A rubber track runs round end wheels built from two rims with a 10 mm centre plate between them. Design the rim; it must serve driven and idling wheels alike. Each robot has eight, so 960 a year.

Measure from the track's middle plane:
- The centre plate's face is at 5 mm.
- The hub's spigot is 65.95 mm in diameter. Its 106 mm flange, or the screw heads, bear on the rim at 23 mm.
- Four M8 screws on an 86 mm circle clamp everything.
- The track's running face lies at 203.4 mm diameter. The track is 136 mm wide. Its centre lugs are 26 mm wide and 18 mm high, and must pass freely between the rims.
- Keep within 60 mm of the middle plane.

The peak pull in a track strand is 1.8 kN, shared by the two rims. Expect mud, grit and hose water. The robot is over its weight target, so save what you can.

Weight decides the material: 6061-T6, turned from a billet and anodised against water and grit.

The section is a dish. A 106 mm boss reaches in to the centre plate at 5 mm. The 7 mm web lies from 16 to 23 mm, which leaves the lugs 3 mm on each side. The rim carries the track from 16 to 45 mm.

The rim's wall is 5 mm. A pull of 1.8 kN over two 29 mm rims of 101.7 mm radius presses with 0.31 MPa. On the 22 mm that overhang the web this bends the wall to about 18 MPa, even without the ring's own stiffness.

Eight 36 mm windows in the web take out 0.15 kg, or 1.2 kg a robot. They lie between boss and rim wall and leave 20.6 mm spokes.

The 66 mm bore centres the rim on the spigot, so the four 9 mm holes only have to clear their screws.

The part in FreeCAD (millimetres):

```python
"""Wheel rim. Two of these carry the track at each sprocket and idler; z is from the track's middle."""

import math
import FreeCAD as App
import Part
from FreeCAD import Vector

PITCH = 40
BELT_T = 13
CORD = BELT_T / 2
TEETH = 17
TOOTH_T = 10
RIM_R = round(TEETH * PITCH / (2 * math.pi) - CORD, 1)
WHEEL_HALF, WHEEL_GAP, WEB = 45, 15, 23  # from the track's middle: outer face, 1 short of the inner face, dish floor
HUB_D, HUB_FLANGE, HUB_PCR = 66, 106, 43
CLEAR = {3: 3.4, 4: 4.5, 5: 5.5, 6: 6.6, 8: 9, 10: 11, 12: 12.5, 16: 16.5, 20: 20.5}


def polar(r, angle):
    return r * math.cos(math.radians(angle)), r * math.sin(math.radians(angle))


def ring_of(r, count, start=0):
    return [polar(r, start + 360 * k / count) for k in range(count)]


def half(*corners):
    """The half section of a turned piece, on XZ, from corners (diameter, z) or (diameter, z, chamfer)."""
    points, broken = [Vector(c[0] / 2, 0, c[1]) for c in corners], []
    for k, (p, corner) in enumerate(zip(points, corners)):
        sides = (points[k - 1], points[(k + 1) % len(points)])
        broken += [p + (q - p).normalize() * corner[2] for q in sides] if corner[2:] else [p]
    return Part.Face(Part.makePolygon(broken + broken[:1]))


def holes(places, d):
    """Cutters for holes right through the rim, one at each place."""
    return [Part.makeCylinder(d / 2, WHEEL_HALF, Vector(x, y, 0)) for x, y in places]


HUB_SCREWS = ring_of(HUB_PCR, 4, 45)
RIM_WINDOWS, RIM_WINDOW_D = ring_of(74, 8, 22.5), 36

d = 2 * RIM_R
section = half((HUB_D, TOOTH_T / 2, 0.5), (HUB_FLANGE, TOOTH_T / 2, 0.5), (HUB_FLANGE, WHEEL_GAP + 1), (d, WHEEL_GAP + 1, 2), (d, WHEEL_HALF, 1),
               (d - 10, WHEEL_HALF, 0.5), (d - 10, WEB, 2), (HUB_D, WEB, 0.5))
rim = section.revolve(Vector(0, 0, 0), Vector(0, 0, 1), 360)
rim = rim.cut(holes(HUB_SCREWS, CLEAR[8]) + holes(RIM_WINDOWS, RIM_WINDOW_D))

result = rim
Part.show(result)
```
